At the rear of a servo motor's stator, a ring must turn a stack of thin steel sheets into an accurate seat for the rear bracket. Taking the last sheet's face and the stator bore's axis as datum, the stack is 126.4 mm across its flats, with corners cut back to 64.2 mm from the axis, and gets a 0.3 mm coat later; its sheets are joined by eight outside weld seams, 24.5 mm either side of each flat's middle. The bracket enters with a 115.9 mm spigot 2.5 mm long, presses an O-ring on radii 58.7 to 60.8 mm, and brings four M6 bolts at 66 mm radius from 30° and a 4 mm dowel at 240°. The stack varies by 0.25 mm in length, yet the finished stator must hold 0.05 mm; coils fill the room inside 52 mm radius, peak torque is 27 N m, and 1,500 rings are needed yearly.

The stack can't hold its own length, so the ring has to make up the difference. I laser cut it from 4 mm S235, which welds readily to the sheets, and face it to a nominal 3 mm once it is on the stack. The spare millimetre takes up the stack's error and any pull from welding.

The register is bored in the same state, true to the stator bore, to 116 mm. That gives the spigot 0.05 mm of play on the radius and stays 6 mm clear of the coils. At 3 mm deep it leaves the 2.5 mm spigot room, so the flat faces meet first. The land outside the register is 4.9 mm wide at the flats, enough for the O-ring.

The outline is 127 mm across, 0.3 mm proud of the sheets, so the coat ends flush with it. Eight shallow grooves take the weld seams on. Bolt holes are 6.6 mm and the dowel hole 4.3 mm, because the register does the centring and the dowel only sets the angle.

CAD program (build123d, mm):

```python
"""Rear end ring. Its face and register are milled after welding, true to the stator's bore; masks keep them bare in the dip and the paint."""

from math import cos, radians, sin
from build123d import *

RING_T = 3  # as faced; the welded stator is milled to its length within 0.05
HALF = 63.5
LOBE = 40  # half the width of a side, over its two lobes
LOBE_R, LOBE_RUN_OUT = 5, 0.5
DIAGONAL = 64.5  # from the axis to the floor of a corner relief
RELIEF_R = 4
SCREW_CIRCLE_R = 66
BOLT_ANGLE = 30
BOLT_HOLE = 6.6
DOWEL_ANGLE = 240
DOWEL_HOLE = 4.3
WELD_AT, WELD_W, WELD_ROOT, WELD_CROWN = 24.5, 10, 0.9, 0.3
EDGE_BREAK = 0.3  # chamfer where a cut face meets the outside
SPIGOT_R = 58
REGISTER_LEAD_IN = 0.3
REGISTER = [(SPIGOT_R + REGISTER_LEAD_IN, RING_T), (SPIGOT_R, RING_T - REGISTER_LEAD_IN), (SPIGOT_R, 0)]


def polar(r, angle):
    return r * cos(radians(angle)), r * sin(radians(angle))


def circle_of(r, count, first=0):
    return [polar(r, first + k * 360 / count) for k in range(count)]


BOLTS = circle_of(SCREW_CIRCLE_R, 4, BOLT_ANGLE)
DOWEL_AT = polar(SCREW_CIRCLE_R, DOWEL_ANGLE)


def half_section(points):
    """A closed contour of (radius, z), ready to revolve about Z."""
    with BuildSketch(Plane.XZ) as contour:
        Polygon(*points, align=None)
    return contour.sketch


def closed_to_axis(contour):
    return half_section([*contour, (0, contour[-1][1]), (0, contour[0][1])])


def square(half, z=0, turn=0):
    with BuildSketch(Plane.XY.offset(z)) as shape:
        Rectangle(2 * half, 2 * half, rotation=turn)
    return shape.sketch


def lobed(z=0, inset=0):
    """The body's section with its eight lobes and four corner reliefs; the side flats still trim the lobes."""
    side, lobe = HALF + LOBE_RUN_OUT - inset, LOBE - inset
    foot = (DIAGONAL - inset) / cos(radians(45)) - lobe
    quarter = [Vector(side, lobe), Vector(foot, lobe), Vector(lobe, foot), Vector(lobe, side)]
    with BuildSketch(Plane.XY.offset(z)) as shape:
        Polygon(*[corner.rotate(Axis.Z, 90 * k) for k in range(4) for corner in quarter], align=None)
        fillet(shape.vertices().sort_by_distance((0, 0, 0))[8:], LOBE_R - inset)
        fillet(shape.vertices().sort_by_distance((0, 0, 0))[:8], RELIEF_R + inset)
    return shape.sketch


def stator_outline(inset=0):
    """The body's section with eight weld seams, each a crowned bead in a shallow groove."""
    # the beads are laid on by the torch; here they are part of the ring's outline
    root = WELD_W / 2 - 1.5
    with BuildSketch() as groove:
        Polygon((1, -WELD_W / 2), (1, WELD_W / 2), (0, WELD_W / 2), (-WELD_ROOT, root), (-WELD_ROOT, -root), (0, -WELD_W / 2), align=None)
    with BuildSketch() as bead:
        with BuildLine():
            ThreePointArc((-WELD_ROOT, -root), (WELD_CROWN, 0), (-WELD_ROOT, root))
            Line((-WELD_ROOT, root), (-WELD_ROOT, -root))
        make_face()
    with BuildSketch() as outline:
        add(lobed(inset=inset))
        add(square(HALF - inset), mode=Mode.INTERSECT)
        with PolarLocations(0, 4):
            with Locations((HALF - inset, WELD_AT), (HALF - inset, -WELD_AT)):
                add(groove.sketch, mode=Mode.SUBTRACT)
                add(bead.sketch)
    return outline.sketch


with BuildPart() as ring:
    extrude(stator_outline(), RING_T)
    chamfer(ring.edges().group_by(Axis.Z)[-1], EDGE_BREAK)
    revolve(closed_to_axis(REGISTER), Axis.Z, mode=Mode.SUBTRACT)
    with Locations(*BOLTS):
        Hole(BOLT_HOLE / 2)
    with Locations(DOWEL_AT):
        Hole(DOWEL_HOLE / 2)

result = ring.part
```
